The pool robot's dirt container stands in the rear of the hull and lifts straight up. Origin: front axle, middle; x across, y back, z up, mm.

The bay is 252.8 wide, from y 161.5 to 256.3, between ribs. The end ribs stand at |x| 92 in front and 95 at the rear; the door's hinge has room forward to y 153, and its catch back to y 266 within |x| 13. The bay's floor is flat at z −67, but the stern curves up at 73 radius about y 206, z 0. The lid's catch hangs overhead: a plate at z 110 from y 229, reaching lower toward the rear.

The bottom is a separate door. It hinges on 3 mm pins at y 158, z −60, from |x| 101 to 117, and its catch hooks a nib in the middle of the rear wall at z −21. A handle is screwed on at (±55, 208), seat z 122.

It has to hold 2.5 litres and 3 kg of wet dirt, and pass 12 m³/h through 180 µm polyester mesh. Pool water, daily handling. 20,000 a year.

Most of the surface should be mesh, so the basket is a frame of ribs moulded straight over it. PP flows into thin ribs, resists pool chemicals and takes knocks. Four slides form the windows.

The frame is 252 × 94 mm at its foot, with 2.2 mm walls that lean in by 1.2°, so that the mould's core draws out through the open foot. The foot is the widest part, and rises through the bay with 0.3 to 0.5 mm to spare on each side. The basket holds about 3 litres.

The roof falls from z 128 in front to 72 at the rear, under the lid's catch. The rear bottom edge turns up to z −40, because a square corner at z −61 would stand 79 mm from the stern's centre, where only 73 is free.

The front and rear windows alone give about 490 cm². At 12 m³/h the water passes them at 0.07 m/s.

Two posts take the handle's screws, about 15 N each with 3 kg inside. Knuckles at the lower front carry the door, and two cheeks guard the nib for its catch.

The part in CadQuery (millimetres):

```python
"""Basket."""

import math
import cadquery as cq

DRAFT = 0.75
BOSS = 7
PILOT = 2.8
BASKET_X = 126
BASKET_Y = (162, 256)
BASKET_Z = -61
BASKET_TOP = (128, 72)
BASKET_KINK = (226, -40)
DOOR_HINGE = (158, -60)
KNUCKLE_X = 110
GRIP_X = 55
GRIP_Y = 208


def slope(height, angle=DRAFT):
    return abs(height) * math.tan(math.radians(angle))


def block(x0, x1, y0, y1, z0, z1):
    return cq.Workplane("XY", origin=(x0, y0, z0)).box(x1 - x0, y1 - y0, z1 - z0, centered=False)


def pin(d, x0, x1, y, z):
    """A round pin along x."""
    return cq.Workplane("YZ", origin=(x0, y, z)).circle(d / 2).extrude(x1 - x0)


def post(d, root, tip, x=0, y=0, draft=DRAFT):
    """A drafted round post, d across at its tip."""
    cone = cq.Solid.makeCone(
        d / 2 + slope(tip - root, draft), d / 2, abs(tip - root),
        cq.Vector(x, y, root), cq.Vector(0, 0, math.copysign(1, tip - root)),
    )
    return cq.Workplane(obj=cone)


def pilot(mouth, floor, x=0, y=0, d=PILOT):
    """The cored hole for a thread-forming screw, d across at its mouth."""
    return post(d - 2 * slope(floor - mouth, 0.55), mouth, floor, x, y, 0.55)


def across(points, x0=-300, x1=300):
    """A side view (y, z), extruded along x."""
    return cq.Workplane("YZ", origin=(x0, 0, 0)).polyline(points).close().extrude(x1 - x0)


BASKET_WALL = 2.2


def basket_body(inset):
    (y0, y1), (high, low) = BASKET_Y, BASKET_TOP
    fall = (high - low) / (y1 - y0)
    drop = inset * math.hypot(1, fall)
    roof = across([
        (y0 - 10, -70),
        (y1 + 10, -70),
        (y1 + 10, low - fall * 10 - drop),
        (y0 - 10, high + fall * 10 - drop),
    ])
    outline = (
        cq.Sketch()
        .rect(2 * (BASKET_X - inset), y1 - y0 - 2 * inset)
        .vertices()
        .fillet(12 - inset)
    )
    return (
        cq.Workplane("XY", origin=(0, (y0 + y1) / 2, BASKET_Z - 4))
        .placeSketch(outline)
        .extrude(140 - (BASKET_Z - 4), taper=1.2)
        .intersect(roof)
    )


def under_basket():
    """All under the basket's lower rim, which turns up at the rear."""
    y, z = BASKET_KINK
    rise = (z - BASKET_Z) / (BASKET_Y[1] - y)
    return (
        across([(100, -120), (330, -120), (330, BASKET_Z + rise * (330 - y)), (y, BASKET_Z), (100, BASKET_Z)])
        .edges(cq.selectors.NearestToPointSelector((0, y, BASKET_Z)))
        .fillet(12)
    )


COLUMNS = [(3, 52), (58, 109)]
GRIP_Z = 122
LATCH_Z = -21


def basket_windows():
    """Front, rear, side and top windows of the +x half."""
    (y0, y1), mid = BASKET_Y, sum(BASKET_Y) / 2
    windows = (
        cq.Workplane("YZ", origin=(BASKET_X - 10, 0, 0))
        .polyline([(y0 + 14, -51), (y1 - 32, -51), (y1 - 15, -38), (y1 - 15, 4), (y0 + 14, 4)]).close()
        .polyline([(y0 + 15, 10), (y1 - 15, 10), (y1 - 16, 58), (y0 + 16, 58)]).close()
        .polyline([(y0 + 16, 64), (y1 - 16, 64), (y1 - 16, 72), (y0 + 17, 108)]).close()
        .extrude(15)
    )
    for a, b in COLUMNS:
        for z0, z1 in ((-47, 32), (38, 114)):
            windows = windows.union(block(a, b, y0 - 5, mid - 20, z0, z1))
        rear = block(a, b, mid + 20, y1 + 5, -28, 64).cut(block(-14, 14, 0, 300, -40, -4))
        windows = windows.union(rear)
        for w0, w1 in ((y0 + 12, GRIP_Y - 7), (GRIP_Y + 7, y1 - 11)):
            windows = windows.union(block(a, b, w0, w1, 70, 140))
    return windows


(y, z), rear = DOOR_HINGE, BASKET_Y[1]

# nib for the door's catch
nib = across([(rear - 2, LATCH_Z - 0.2), (rear + 1.4, LATCH_Z - 0.2), (rear + 1.4, LATCH_Z - 1), (rear - 2, LATCH_Z - 7)], -4.5, 4.5)
# cheeks that shield it
cheek = across([(rear - 2, LATCH_Z + 15), (rear + 3.5, LATCH_Z + 8), (rear + 3.5, LATCH_Z - 14), (rear - 2, LATCH_Z - 16)], 10.2, 12)

fittings = (
    post(BOSS, 90, GRIP_Z, GRIP_X, GRIP_Y)
    .union(pin(7, KNUCKLE_X, KNUCKLE_X + 7, y, z))
    .union(block(KNUCKLE_X, KNUCKLE_X + 7, y, BASKET_Y[0] + 1.5, z - 1, z + 2))
    .union(cheek)
)
holes = pilot(GRIP_Z, 102, GRIP_X, GRIP_Y).union(pin(3.25, KNUCKLE_X - 1, BASKET_X, y, z))
windows = basket_windows()

result = (
    basket_body(0)
    .cut(under_basket())
    .union(fittings)
    .union(fittings.mirror("YZ"))
    .union(nib)
    .cut(basket_body(BASKET_WALL))
    .cut(windows)
    .cut(windows.mirror("YZ"))
    .cut(holes)
    .cut(holes.mirror("YZ"))
)
```
